- Middle of a hand-guided desk vacuum: it houses the fan, carries all that is wired and holds the dust cup.
- Datum: its lower edge, z = 0, on the axis; +X is the face. Desk at −18.
- Cup: lip radius 36.6. Three lugs reach radius 37.8, z = 1.6 to 3.3, 10.4 mm long, at −7°, 113° and 233°. They free after 20° clockwise from above; closing twist 3 N m.
- Inlet plate: top at z = 5.6.
- Impeller: 42 mm, z = 6.5 to 12.5, anticlockwise. Air leaves at the back, at least 20 mm above the desk.
- Motor: 24.4 mm can, face at z = 17, boss 6.2, two M2 holes 16 apart on a line at 60°.
- Cell: 13.5 x 38 mm along Y, axis at x = −20, z = 21.95.
- Board: underside at z = 32.8, screws at (0, ±15.5).
- Lamps: (27.8, ±11.5), flanges at z = 25.4.
- Dome: rim at z = 15; three 2 mm screws on radius 30, from 0°.
- 50,000 a year.

Everything hangs on one deck, so I make skirt, deck, fan housing and mounts as one ABS moulding. The deck is 1.6 mm thick, with its top at z = 15.

Below it a scroll wall starts about 0.9 mm from the impeller and widens with its turn to eleven slots at the back. The slots are about 7.3 mm high, their lower ends 23.8 mm above the desk; one slide forms them.

The ledges reach in to radius 36.9 and catch the lugs by 0.9 mm. A window through the deck over each ledge lets the tool form it without a slide. A 1 mm ramp picks up a lug that hangs low, and a stop ends the twist: 3 / (3 × 0.0373) = 27 N each, to be tested.

Above the deck, a raised seat centres the motor's boss and six ribs steady its can. Braced posts carry the board and are cored from below. The cell lies in two saddles between gusseted end stops, and slim stands lift the lamps.

The model, in FreeCAD:

```python
"""Body. Skirt with bayonet and exhaust; deck with the scroll below it, and motor, cell, board and lamps above"""

import math
import FreeCAD as App
import Part
from FreeCAD import Vector

BODY_R = 40
BRUSH_H = 4
CUP_H = 14
BODY_H = 15
INNER_WALL = 1.6
RIB = 1.2
THIN_RIB = 1
DRAFT = 1
SHUT_OFF, SLIGHT_DRAFT = 3, 0.6  # draft where steel meets steel, and on pins and tall ribs
PLAY = 0.2
LEAD_IN = 0.4
ROOT_R = 0.4
PORT_Z = 20
EYES = [(27.8, 11.5), (27.8, -11.5)]
EYE_SEAT = 11.6
CASE_SCREW_R = 30
SCREW_D, PILOT_D, CLEAR_D, BOSS_D, POST_D = 2, 1.6, 2.3, 4.1, 5
BOARD_PILOT_DEPTH = 6.5
SKIRT_R, SKIRT_BORE, RIM_EDGE = 39.5, 38.1, 0.3
PLATE_UP = 4  # underside of the inlet plate
FAN_FLOOR, FAN_ROOF = PLATE_UP + INNER_WALL, BODY_H - INNER_WALL
SEAT_H, SEAT_R, SEAT_SLOPE, MOTOR_RIBS, MOTOR_RIB_W, MOTOR_RIB_H = 2, 13.4, 0.3, 6, 2, 5
LOCATOR_R, LOCATOR_H, LOCATOR_ARCS = 37.15, 1.5, [(68, 28), (135, 80), (262, 30)]  # start and span of each arc
TONGUE_R, TONGUE_ANGLE, SCROLL_OPENING, SCROLL_ARCS = 22.6, 215, 3, (23.4, 25, 26.7)  # three quarter turns
TONGUE_BEND, THROAT_BEND = (1.5, 97), (8, -32)  # radius and angle at each end of the scroll
VENTS, VENT_PITCH, VENT_W, VENT_H = 11, 3.7, 2.2, 7
GATE_R, GATE_ROOM, GATE_POCKET_L, VISOR_GATE, DOME_GATE = 38.3, 0.6, 6, 15, 90  # pockets for the scars of their gates
CRADLE_Y, CRADLE_H, END_STOP_W, END_STOP_H, BRACE_L, BRACE_PITCH = 13, 5, 8, 8, 5.5, 3.6
POST_CORE_D, POST_BRACE_L, POST_BRACE_H = 2.2, 6, 11  # the board's posts
STAND_D, STAND_WEB = 3.6, 1.6  # the lamps' stands
FORKS, FORK_W, FORK_FLOOR, FORK_H = [(-8.5, 18.4, 0), (16.2, -21.4, -90)], 4.4, 5.4, 10  # x, y and heading of the cell's and the motor's leads
MARK_H, MARK_DEPTH = 3, 0.25  # wedge on the skirt that rises from the cup's entry to its locked place
LOCK_ANGLE = -7
LOCK_TURN = 20
KEY_ANGLE = -42
LEDGE_R, LEDGE_H, LEDGE_Y, STOP_W, WINDOW_X = 36.9, 1.5, -3.2, 1.6, 35.5
RAMP_L, RAMP_H = 3.6, 1  # with the play it picks up a lug that hangs 1.1 low; the inlet plate's sprung detent pushes one down by 0.8 at most
STOP_BEVEL = 0.9
LUG_W = 10.4
LUG_PLAY = 0.1
MOTOR_D = 24.4
MOTOR_BOSS_D = 6.2
MOTOR_HOLES = 16
MOTOR_TURN = 60
CELL_D = 13.5
CELL_L = 38
CELL_X = -20
TAPE_W = 8
TAPE_L = 20
TAPE_T = 1
TAPE_WELL = 0.5
SQUEEZE = 0.3
BOARD_T = 1
BOARD_SCREWS = [(0, 15.5), (0, -15.5)]
SOCKET_H = 2.45
POWER_WIRE = 1
LED_FLANGE_T = 1
SEAM_Z = BRUSH_H + CUP_H
RIM_Z = SEAM_Z + BODY_H
TAPE_Z = RIM_Z - TAPE_WELL
CELL_Z = TAPE_Z + TAPE_T - SQUEEZE + CELL_D / 2
BOARD_TOP = RIM_Z + PORT_Z - SOCKET_H / 2
BOARD_Z = BOARD_TOP - BOARD_T
LED_Z = RIM_Z + EYE_SEAT - PLAY - LED_FLANGE_T
ORIGIN, UP = Vector(0, 0, 0), Vector(0, 0, 1)


def lean(height, angle=DRAFT):
    """How far a drafted wall of that height leans."""
    return height * math.tan(math.radians(angle))


def polar(radius, angle):
    return radius * math.cos(math.radians(angle)), radius * math.sin(math.radians(angle))


CASE_SCREWS = [polar(CASE_SCREW_R, 120 * k) for k in range(3)]
MOTOR_TAPS = [(-MOTOR_HOLES / 2, 0), (MOTOR_HOLES / 2, 0)]
MOTOR_SCREWS = [polar(x, MOTOR_TURN) for x, _ in MOTOR_TAPS]
STATIONS = [LOCK_ANGLE + 120 * k for k in range(3)]
DETENT_ANGLE = LOCK_ANGLE + 120


def placed(shape, x, y, z=0, angle=0):
    """A copy turned about Z by this angle, then moved."""
    return shape.rotated(ORIGIN, UP, angle).translated(Vector(x, y, z))


def face(*points):
    return Part.Face(Part.makePolygon(list(points) + [points[0]]))


def turned(*profile, arc=360):
    """A body of revolution about Z from (radius, z) corners."""
    return face(*[Vector(r, 0, z) for r, z in profile]).revolve(ORIGIN, UP, arc)


def slab(length, *profile):
    """A slab that runs along +X from (y, z) corners at x = 0."""
    return face(*[Vector(0, y, z) for y, z in profile]).extrude(Vector(length, 0, 0))


def rectangle(x, y, length, width, z):
    return Part.makePolygon([Vector(x, y, z), Vector(x + length, y, z), Vector(x + length, y + width, z),
                             Vector(x, y + width, z), Vector(x, y, z)])


def block(x, y, length, width, height, angle=DRAFT):
    """A block from z = 0 that narrows toward its far end, or widens if the angle is negative; it hangs if the height is negative."""
    slope = lean(abs(height), angle)
    return Part.makeLoft([rectangle(x, y, length, width, 0),
                          rectangle(x + slope, y + slope, length - 2 * slope, width - 2 * slope, height)], True, True)


def slot(length, width, depth, angle=0):
    """A round-ended core along X that widens by this angle as it rises from z = 0."""
    reach, low, high = (length - width) / 2, width / 2, width / 2 + lean(depth, angle)
    middle = slab(2 * reach, (-low, 0), (low, 0), (high, depth), (-high, depth)).translated(Vector(-reach, 0, 0))
    end = face(Vector(reach, 0, 0), Vector(reach, -low, 0), Vector(reach, -high, depth), Vector(reach, 0, depth))
    end = end.revolve(Vector(reach, 0, 0), UP, 180)
    return middle.multiFuse([end, end.rotated(ORIGIN, UP, 180)]).removeSplitter()


def ring(inner, outer, root, tip):
    """A round wall from level root to level tip, drafted on both sides to these radii at the tip."""
    grow = lean(abs(tip - root))
    return turned((inner - grow, root), (outer + grow, root), (outer, tip), (inner, tip))


def pin(diameter, tip, root, angle=DRAFT):
    """A drafted boss or core pin that has this diameter at level tip and grows toward level root."""
    return turned((0, tip), (diameter / 2, tip), (diameter / 2 + lean(abs(root - tip), angle), root), (0, root))


def brace(length, height):
    """A drafted gusset that runs out along +X from a wall at x = 0; it hangs if the height is negative."""
    width = THIN_RIB + 2 * lean(abs(height))
    return Part.makeLoft([rectangle(0, -width / 2, length, width, 0),
                          rectangle(0, -THIN_RIB / 2, THIN_RIB / 2, THIN_RIB, height)], True, True)


def pilot_hole(depth):
    """Cored hole for a thread-forming screw, with its lead-in."""
    mouth = PILOT_D / 2 + 0.03
    return turned((0, 0), ((SCREW_D + PLAY) / 2, 0), (mouth, LEAD_IN), (mouth - lean(depth, SLIGHT_DRAFT), depth), (0, depth))


def lock_window():
    """The room over one ledge, open through the deck so that the ledge moulds without a slide."""
    width = LUG_W / 2 - LEDGE_Y + 2 * PLAY
    window = block(WINDOW_X, LUG_W / 2 - lean(RAMP_H + LUG_PLAY, SHUT_OFF) - width, BODY_R - WINDOW_X, width, BODY_H, -SHUT_OFF)
    window = window.translated(Vector(0, 0, LEDGE_H - RAMP_H - LUG_PLAY))
    window = window.common(pin(2 * SKIRT_BORE + PLAY, 0, BODY_H + LEDGE_H, SLIGHT_DRAFT))
    # The ledge begins with a ramp that draws the lug up
    return window.cut(slab(BODY_R, (LEDGE_Y - 1, 0), (LUG_W, 0), (LUG_W, LEDGE_H), (LEDGE_Y + RAMP_L, LEDGE_H),
                           (LEDGE_Y, LEDGE_H - RAMP_H), (LEDGE_Y - 1, LEDGE_H - RAMP_H)))


def post_core():
    """The hollow under a post of the board; it ends a web's thickness short of the pilot hole."""
    return pin(POST_CORE_D, BOARD_Z - SEAM_Z - BOARD_PILOT_DEPTH - RIB, FAN_ROOF)


def scroll_section(point, heading, right=-1):
    """The scroll's drafted wall, cut square to its heading; only the left half if right is 0."""
    left = Vector(*polar(1, heading + 90))
    root, tip = RIB / 2 + lean(FAN_ROOF - FAN_FLOOR), RIB / 2
    roof, floor = point + Vector(0, 0, FAN_ROOF), point + Vector(0, 0, FAN_FLOOR)
    return face(roof + left * (right * root), roof + left * root, floor + left * tip, floor + left * (right * tip))


def scroll_bend(point, heading, radius, turn):
    """A bent length of the scroll, with the point and heading at its end; it bends left if the turn is positive."""
    way = 1 if turn > 0 else -1
    centre = point + Vector(*polar(radius, heading + 90 * way))
    bend = scroll_section(point, heading).revolve(centre, Vector(0, 0, way), abs(turn))
    return bend, centre + Vector(*polar(radius, heading - 90 * way + turn)), heading + turn


def scroll_end(point, heading):
    """A straight length of the scroll that runs into the skirt, and its round end."""
    ahead = Vector(*polar(1, heading))
    along = point.dot(ahead)
    run = ahead * (math.sqrt(along ** 2 - point.dot(point) + (SKIRT_BORE + 0.1) ** 2) - along)
    straight = scroll_section(point, heading).extrude(run)
    tip = scroll_section(point + run, heading, 0).revolve(point + run, Vector(0, 0, -1), 180)
    return [straight, tip]


def round_edges(shape, *radii):
    """The circular edges that have one of these radii."""
    return [e for e in shape.Edges if type(e.Curve) is Part.Circle and min(abs(e.Curve.Radius - r) for r in radii) < 0.01]


ledge = block(WINDOW_X, LEDGE_Y, BODY_R - WINDOW_X, LUG_W / 2 + STOP_W - LEDGE_Y, FAN_ROOF, -DRAFT)
ledge = ledge.cut(slab(BODY_R, (LUG_W / 2, 0), (LUG_W / 2 + 2 * STOP_W, 0), (LUG_W / 2 + 2 * STOP_W, 2 * STOP_BEVEL)))
ledge = ledge.common(ring(LEDGE_R, SKIRT_BORE + 0.5, FAN_ROOF, 0))

mark_end = polar(SKIRT_R, -LOCK_TURN)[1]
mark = slab(BODY_R, (0, 0), (0, MARK_H), (mark_end, LEAD_IN), (mark_end, 0))
mark = mark.cut(pin(2 * (SKIRT_R - MARK_DEPTH), 0, MARK_H, 2 * DRAFT))

# Half of the cell's cradle: a saddle, and an end stop with two gussets
end = CELL_L / 2 + PLAY
saddle = block(-CELL_D / 2 - RIB, CRADLE_Y - RIB / 2, CELL_D + 2 * RIB, RIB, CRADLE_H)
saddle = saddle.cut(Part.makeCylinder(CELL_D / 2 + PLAY / 2, CELL_L, Vector(0, -CELL_L / 2, CELL_Z - RIM_Z), Vector(0, 1, 0)))
end_stop = block(-END_STOP_W / 2, end, END_STOP_W, INNER_WALL, END_STOP_H)
gussets = [placed(brace(BRACE_L, END_STOP_H), side * BRACE_PITCH / 2, end + INNER_WALL / 2, 0, 90) for side in (-1, 1)]
cradle = [saddle, end_stop.multiFuse(gussets).removeSplitter()]

# A lamp's legs straddle the stand's web and bear on its back
stand_h = LED_Z - RIM_Z
stand = pin(STAND_D, stand_h, 0, SLIGHT_DRAFT)
for side in (-1, 1):
    leg_room = block(LEAD_IN + PLAY - STAND_D, side * (STAND_WEB + STAND_D) / 2 - STAND_D / 2, STAND_D, STAND_D, -stand_h, SLIGHT_DRAFT)
    stand = stand.cut(leg_room.translated(Vector(0, 0, stand_h)))

gap_floor, gap_top = POWER_WIRE / 2, POWER_WIRE / 2 + lean(FORK_H)
fork = block(-INNER_WALL / 2, -FORK_W / 2, INNER_WALL, FORK_W, FORK_H)
fork = fork.cut(slab(2 * INNER_WALL, (-gap_floor, FORK_FLOOR), (gap_floor, FORK_FLOOR),
                     (gap_top, FORK_FLOOR + FORK_H), (-gap_top, FORK_FLOOR + FORK_H)).translated(Vector(-INNER_WALL, 0, 0)))

seat = BODY_H + SEAT_H
pilot = (MOTOR_BOSS_D + PLAY) / 2
body = turned((BODY_R, BODY_H), (SKIRT_R, 0), (SKIRT_BORE, 0), (SKIRT_BORE - lean(FAN_ROOF), FAN_ROOF), (SEAT_R - INNER_WALL + SEAT_SLOPE, FAN_ROOF),
              (SEAT_R - INNER_WALL, seat - INNER_WALL), (pilot, seat - INNER_WALL), (pilot, seat - LEAD_IN), (pilot + LEAD_IN, seat),
              (SEAT_R, seat), (SEAT_R + SEAT_SLOPE, BODY_H))
body = body.makeFillet(RIM_EDGE, round_edges(body, BODY_R, SKIRT_R))
body = body.makeFillet(ROOT_R, round_edges(body, SEAT_R + SEAT_SLOPE, SEAT_R - INNER_WALL))

# Exhaust slots in the back
vent = slot(VENT_H, VENT_W, BODY_R + 1 - CASE_SCREW_R, DRAFT).rotated(ORIGIN, Vector(0, 1, 0), -90)
body = body.cut([vent.translated(Vector(-CASE_SCREW_R, (k - (VENTS - 1) / 2) * VENT_PITCH, (FAN_FLOOR + FAN_ROOF) / 2))
                 for k in range(VENTS)])

body = body.fuse([ledge.rotated(ORIGIN, UP, angle) for angle in STATIONS]).removeSplitter()
window = lock_window()
body = body.cut([window.rotated(ORIGIN, UP, angle) for angle in STATIONS])
body = body.cut(mark.rotated(ORIGIN, UP, DETENT_ANGLE))

# A rib above the lugs' path lets the inlet plate in one way only
rib = block(WINDOW_X, -THIN_RIB / 2, BODY_R - WINDOW_X, THIN_RIB, FAN_ROOF - PLATE_UP, -DRAFT).translated(Vector(0, 0, PLATE_UP))
rib = rib.common(ring(LEDGE_R, SKIRT_BORE + 0.5, FAN_ROOF, 0))
body = body.fuse(rib.rotated(ORIGIN, UP, KEY_ANGLE))

# The scroll widens from its tongue, with the impeller's turn, to the exhaust
start, heading = Vector(*polar(TONGUE_R, TONGUE_ANGLE)), TONGUE_ANGLE + 90 - SCROLL_OPENING
tongue, tongue_end, tongue_heading = scroll_bend(start, heading + 180, *TONGUE_BEND)
scroll = [tongue] + scroll_end(tongue_end, tongue_heading)
for radius in SCROLL_ARCS:
    arc, start, heading = scroll_bend(start, heading, radius, 90)
    scroll.append(arc)
throat, start, heading = scroll_bend(start, heading, *THROAT_BEND)
scroll += [throat] + scroll_end(start, heading)
body = body.fuse(scroll[0].multiFuse(scroll[1:]).removeSplitter()).removeSplitter()
body = body.fuse([placed(pin(POST_D, FAN_FLOOR, FAN_ROOF), x, y) for x, y in CASE_SCREWS])
body = body.cut([placed(pin(CLEAR_D, BODY_H, FAN_FLOOR, SLIGHT_DRAFT), x, y) for x, y in CASE_SCREWS])

# Arcs centre the dome, and a collar round its front boss clocks it
for start, span in LOCATOR_ARCS:
    locator = turned((LOCATOR_R - INNER_WALL, BODY_H), (LOCATOR_R, BODY_H), (LOCATOR_R + THIN_RIB - INNER_WALL, BODY_H + LOCATOR_H),
                     (LOCATOR_R + lean(LOCATOR_H) - INNER_WALL, BODY_H + LOCATOR_H), arc=span)
    body = body.fuse(locator.rotated(ORIGIN, UP, start))
body = body.fuse(placed(ring(BOSS_D / 2 + PLAY, BOSS_D / 2 + PLAY + RIB, BODY_H, BODY_H + LOCATOR_H), *CASE_SCREWS[0]))

pocket = placed(slot(GATE_POCKET_L, INNER_WALL, GATE_ROOM), GATE_R, 0, BODY_H - GATE_ROOM, 90)
body = body.cut([pocket.rotated(ORIGIN, UP, angle) for angle in (VISOR_GATE, DOME_GATE)])

# Motor socket
motor_rib = block(MOTOR_D / 2 + PLAY, -RIB / 2, MOTOR_RIB_W, RIB, SEAT_H + MOTOR_RIB_H).translated(Vector(0, 0, BODY_H))
body = body.fuse([motor_rib.rotated(ORIGIN, UP, 30 + 360 / MOTOR_RIBS * k) for k in range(MOTOR_RIBS)])
body = body.cut([Part.makeCylinder(CLEAR_D / 2, INNER_WALL, Vector(x, y, seat - INNER_WALL)) for x, y in MOTOR_SCREWS])

# Posts for the board, braced against the push and pull of the charging plug in the board's socket, and cored from below
post_brace = brace(POST_BRACE_L - POST_CORE_D / 2, POST_BRACE_H).translated(Vector(POST_CORE_D / 2, 0, 0))
board_pilot = pilot_hole(BOARD_PILOT_DEPTH).rotated(ORIGIN, Vector(1, 0, 0), 180)
for x, y in BOARD_SCREWS:
    body = body.fuse([placed(pin(BOSS_D, BOARD_Z - SEAM_Z, BODY_H, SLIGHT_DRAFT), x, y),
                      placed(post_brace, x, y, BODY_H),
                      placed(post_brace, x, y, BODY_H, 180)])
    body = body.cut(placed(post_core(), x, y))
    body = body.cut(board_pilot.translated(Vector(x, y, BOARD_Z - SEAM_Z)))

# Cell cradle with a well for its tape, lamp stands and wire forks
well_w, well_l = TAPE_W + 2 * PLAY, TAPE_L + 2 * PLAY
body = body.cut(Part.makeBox(well_w, well_l, TAPE_WELL, Vector(CELL_X - well_w / 2, -well_l / 2, BODY_H - TAPE_WELL)))
body = body.fuse([placed(piece, CELL_X, 0, BODY_H, angle) for angle in (0, 180) for piece in cradle])
body = body.fuse([placed(stand, x, y, BODY_H) for x, y in EYES])
body = body.fuse([placed(fork, x, y, BODY_H, heading) for x, y, heading in FORKS])

result = body.removeSplitter()
Part.show(result)
```
